One of three small motors in a robot's elbow rolls the forearm, and this pinion sits on its shaft. The shaft is 22 mm thick and runs 49 mm from its shoulder, with a 6 x 6 x 20 key centred at 16 mm; its end has no thread. The driven wheel, 41 teeth of module 2 and 20°, lies at 48 to 62 mm from the shoulder, on an axis 65 mm away.

Two more wheels with the same 41 teeth, 86 mm across, turn on that same axis at 14 to 26 and 32 to 46 mm, and mustn't be touched in running. A wall stands at 64 mm. Motor and pinion go in together through a 56 mm hole and past those two wheels, which turn freely until their own motors are in. The drive peaks at 10 N m, reversing, and 4,700 rpm, in grease. The pinion must slide on by hand, because pressing would hurt the motor's bearings. Teeth can't be ground after hardening. 500 a year.

With 65 mm centres and 41 teeth opposite, the pinion has 24 teeth. Its tip circle of 52 mm passes the 56 mm hole. On the way in its teeth overlap the two nearer wheels by 26 - 22 = 4 mm, so this motor goes in before theirs, and each wheel is turned by hand until the pinion slides through its tooth spaces. The tooth force is only 10 / 0.024 ≈ 420 N, so a 14 mm face is ample. It is hobbed from 16MnCr5, case-hardened and tumbled, with 0.08 mm off each tooth as play for what hardening moves.

The teeth must stand 48 mm out, past two other wheels whose tips come within 22 mm of this axis. The hub is therefore 36 mm across, which leaves 4 mm to them.

The bore of 22.02 slides on to shaft and key. With no thread in the shaft's end, two M5 set screws with thread lock hold it, 9 mm from the shoulder. One bears on the key and one, square to it, on the shaft. The hub stays soft, so that its threads can be tapped.

The part in FreeCAD (millimetres):

```python
"""R pinion."""

import math
import FreeCAD as App
import Part
from FreeCAD import Vector

X, Y, Z = Vector(1, 0, 0), Vector(0, 1, 0), Vector(0, 0, 1)


def polar(radius, angle):
    return Vector(radius * math.cos(math.radians(angle)), radius * math.sin(math.radians(angle)), 0)


PRESS = 0.02
LEAD_IN = 0.8
KEY_WIDTH, KEY_HEIGHT, KEY_SHAFT, KEY_SEAT = 6, 6, 22, 3.5  # DIN 6885 A; seat: its depth in the shaft
KEY_ROOM = 0.3
BACKLASH = 0.04
MODULE, TEETH, WIDTH = 2, 24, 14
MOTOR_SHOULDER = 6
CASE_X = (62, 142)
MOTOR_PLATE_T = 18
WRIST_MOTOR_X = CASE_X[0] - MOTOR_PLATE_T
GEAR_X = 98


def half_tooth(module, teeth, angle, thinned, radius):
    """Half the angle (radians) of an involute tooth at that radius."""
    pitch = module * teeth / 2

    def involute(r):
        a = math.acos(min(pitch * math.cos(math.radians(angle)) / r, 1))
        return math.tan(a) - a

    return (math.pi * module / 2 - thinned) / (2 * pitch) + involute(pitch) - involute(radius)


def flank(module, teeth, backlash):
    """Radius and half angle of a gear's tooth of 20 degrees, at its root and at three points of its involute."""
    pitch = module * teeth / 2
    base, root, tip = pitch * math.cos(math.radians(20)), pitch - 1.25 * module, pitch + module
    half = lambda r: half_tooth(module, teeth, 20, backlash * module, r)
    start = max(base, root + 0.3 * module)
    return [(root, half(start) + 0.12 * module / root)] + [(r, half(r)) for r in (start, (start + tip) / 2, tip)]


def teeth_outline(rows, teeth):
    """So many teeth of that flank, the first one on +x."""
    step = 360 / teeth
    edges = []
    for k in range(teeth):
        centre = k * step
        rise = [polar(r, centre - math.degrees(a)) for r, a in rows]
        fall = [polar(r, centre + math.degrees(a)) for r, a in rows]
        then = polar(rows[0][0], (k + 1) % teeth * step - math.degrees(rows[0][1]))
        edges += [
            Part.LineSegment(rise[0], rise[1]).toShape(),
            Part.Arc(rise[1], rise[2], rise[3]).toShape(),
            Part.Arc(rise[3], polar(rows[3][0], centre), fall[3]).toShape(),
            Part.Arc(fall[3], fall[2], fall[1]).toShape(),
            Part.LineSegment(fall[1], fall[0]).toShape(),
            Part.LineSegment(fall[0], then).toShape(),
        ]
    return Part.Face(Part.Wire(edges))


KEYWAY_TOP = KEY_SHAFT / 2 - KEY_SEAT + KEY_HEIGHT + KEY_ROOM
PINION_HUB, SET_SCREW, SET_SCREW_AT = 36, 5, 9
SET_TIPS = KEYWAY_TOP - KEY_ROOM, KEY_SHAFT / 2

# A gear with its hub from z = 0 and its teeth beyond.
hub = GEAR_X - WRIST_MOTOR_X - MOTOR_SHOULDER
length = hub + WIDTH
wheel = teeth_outline(flank(MODULE, TEETH, BACKLASH), TEETH).extrude(Z * WIDTH)
wheel.translate(Z * hub)
wheel = wheel.fuse(Part.makeCylinder(PINION_HUB / 2, hub)).removeSplitter()

# Bore with a lead-in at both ends
r = (KEY_SHAFT + PRESS) / 2
profile = [(0, 0), (r + LEAD_IN, 0), (r, LEAD_IN), (r, length - LEAD_IN), (r + LEAD_IN, length), (0, length), (0, 0)]
section = Part.Face(Part.makePolygon([Vector(x, 0, z) for x, z in profile]))
wheel = wheel.cut(section.revolve(Vector(0, 0, 0), Z, 360))

# Keyway
key_width = KEY_WIDTH + PRESS
wheel = wheel.cut(Part.makeBox(KEYWAY_TOP, key_width, length, Vector(0, -key_width / 2, 0)))

# Set screws, one onto the key and one onto the shaft
for way, tip in zip((X, Y), SET_TIPS):
    bottom = tip - 0.5
    hole = Part.makeCylinder(SET_SCREW / 2, PINION_HUB / 2 + 1 - bottom, way * bottom + Z * SET_SCREW_AT, way)
    wheel = wheel.cut(hole)

result = wheel
Part.show(result)
```
